Under a labelling head's base plate run two toothed belts that need a cover, which also holds the head's wiring. The datum is the motor's axis at the plate's underside, x toward the web drive and y toward the label reel. Pulleys 51 mm across sit at (0, 0) and (119, 13), and their shafts end 46 mm down. One belt leaves at 222 degrees from x, 4 to 15 mm down, into a guard of its own, which is 70 mm wide and reaches 26.5 mm down.

Four M4 standoffs, 50 mm long, stand at (−62, 25), (27, −32), (175, −45) and (175, 35). Another plate begins at y = 53. The cover must hold a 16-way terminal strip with screws 112 mm apart, a gland for one 12 mm cable, two cable clips and five M12 sockets with 16 mm threads. It must come off with its wiring in place. The sheds are damp and dusty; 40 covers a year.

A tray does both jobs: its floor hangs on the standoffs and carries the terminals, and its walls rise to 0.5 mm below the plate and keep fingers out. It is laser-cut from 1.5 mm aluminium 5052, folded on four sides and painted.

Outside it measures 265 x 108 mm, from x = −75 to 190 and y = −59 to 49, which leaves 4 mm to the neighbouring plate. The floor lies 50 mm down, 4 mm under the shaft ends.

At the corner where the belt leaves, both walls are cut down to 29.5 mm below the plate, some 15 mm under the belt. The rest of the wall stays, so the corner keeps its stiffness.

The cable gland goes in the long wall toward the reel. Three sockets sit in the end walls and two in the floor, all plugged from outside. Pull the plugs, undo four screws, and the tray comes down on its main cable with every terminal still wired.

The model, in CadQuery:

```python
"""Belt cover. A tray under the head plate, notched where the rewind belt leaves.
x and y count from the motor's axis; z = 0 is the underside of the tray's floor, 51.5 below the plate's underside.
The heights of the gland and of the sockets in the walls are given from the plate's top face, 12 above its underside."""

import math
import cadquery as cq


def polar(length, angle, start=(0, 0)):
    """The place that lies so far from start, in that direction."""
    return start[0] + length * math.cos(math.radians(angle)), start[1] + length * math.sin(math.radians(angle))


CLEAR = {3: 3.4, 4: 4.5, 5: 5.5, 6: 6.6, 8: 9, 10: 11, 12: 13.5}  # ISO 273, medium
STRIP_PITCH = 8
GLAND_D = 20
PLATE_T = 12
PLATE_X = (-90, 190)
PLATE_Y = (-59, 98)
COVER_X = (-75, PLATE_X[1])
COVER_T, COVER_BACK, COVER_DROP, COVER_GAP, COVER_NOTCH, COVER_GLAND = 1.5, 49, 50, 0.5, (-12, -16, 22), (-45, -44)
COVER_POSTS, COVER_STRIP_AT, COVER_POLES = [(-62, 25), (27, -32), (175, -45), (175, 35)], (70, -45), 16
COVER_LEADS = [(150, -42), (160, -18)]
SOCKET_D = 16
MOTOR_SOCKET_AT, SENSOR_SOCKETS_AT = (3, -47), [(12, -34), (-16, -34)]  # y and z: the head's own leads plug in from outside, so that the tray comes off
CLIPS = [((-60, -20), 0), ((-24, -33), 270)]
SIDES = (-1, 1)


def pair(point, span, angle=0):
    return [polar(s * span / 2, angle, point) for s in SIDES]


def block(x, y, z):
    return (
        cq.Workplane("XY")
        .box(abs(x[1] - x[0]), abs(y[1] - y[0]), abs(z[1] - z[0]))
        .translate((sum(x) / 2, sum(y) / 2, sum(z) / 2))
    )


def flange(a, b, height, t):
    """Folds a flange square to a sheet that lies from z = 0 to t, inside radius t. The bend starts on the line a to b and goes out
    to its right. height is the outside size, up from the underside."""
    along = cq.Vector(b[0] - a[0], b[1] - a[1], 0)
    out = along.normalized().cross(cq.Vector(0, 0, 1))
    c = math.sqrt(0.5)
    return (
        cq.Workplane(cq.Plane(origin=(a[0], a[1], 0), xDir=out, normal=along.normalized() * -1))
        .moveTo(0, 0)
        .threePointArc((2 * t * c, 2 * t * (1 - c)), (2 * t, 2 * t))
        .lineTo(2 * t, height)
        .lineTo(t, height)
        .lineTo(t, 2 * t)
        .threePointArc((t * c, t * (2 - c)), (0, t))
        .close()
        .extrude(-along.Length)
    )


t, high = COVER_T, COVER_DROP + COVER_T - COVER_GAP
x0, x1, y0, y1 = COVER_X[0] + 2 * t, COVER_X[1] - 2 * t, PLATE_Y[0] + 2 * t, COVER_BACK - 2 * t
floor = -PLATE_T - COVER_DROP - t

cover = (
    block((x0, x1), (y0, y1), (0, t))
    .union(flange((x0, y0), (x1, y0), high, t))
    .union(flange((x1, y1), (x0, y1), high, t))
    .union(flange((x1, y0 + t), (x1, y1 - t), high, t))
    .union(flange((x0, y1 - t), (x0, y0 + t), high, t))
    .cut(block((COVER_X[0], COVER_NOTCH[0]), (PLATE_Y[0], COVER_NOTCH[1]), (COVER_NOTCH[2], high)))
)

# Holes in the floor
cover = (
    cover.copyWorkplane(cq.Workplane("XY"))
    .pushPoints(COVER_POSTS + [p for p, _ in CLIPS])
    .circle(CLEAR[4] / 2)
    .cutBlind(t)
    .copyWorkplane(cq.Workplane("XY"))
    .pushPoints(pair(COVER_STRIP_AT, (COVER_POLES - 2) * STRIP_PITCH))
    .circle(CLEAR[3] / 2)
    .cutBlind(t)
    .copyWorkplane(cq.Workplane("XY"))
    .pushPoints(COVER_LEADS)
    .circle(SOCKET_D / 2 + 0.1)
    .cutBlind(t)
)

# Gland and sockets in the walls
cover = (
    cover.copyWorkplane(cq.Workplane("XZ", origin=(0, COVER_BACK, 0)))
    .pushPoints([(COVER_GLAND[0], COVER_GLAND[1] - floor)])
    .circle(GLAND_D / 2 + 0.1)
    .cutBlind(t)
    .copyWorkplane(cq.Workplane("YZ", origin=(COVER_X[0], 0, 0)))
    .pushPoints([(MOTOR_SOCKET_AT[0], MOTOR_SOCKET_AT[1] - floor)])
    .circle(SOCKET_D / 2 + 0.1)
    .cutBlind(t)
    .copyWorkplane(cq.Workplane("YZ", origin=(COVER_X[1], 0, 0)))
    .pushPoints([(y, z - floor) for y, z in SENSOR_SOCKETS_AT])
    .circle(SOCKET_D / 2 + 0.1)
    .cutBlind(-t)
)

result = cover
```
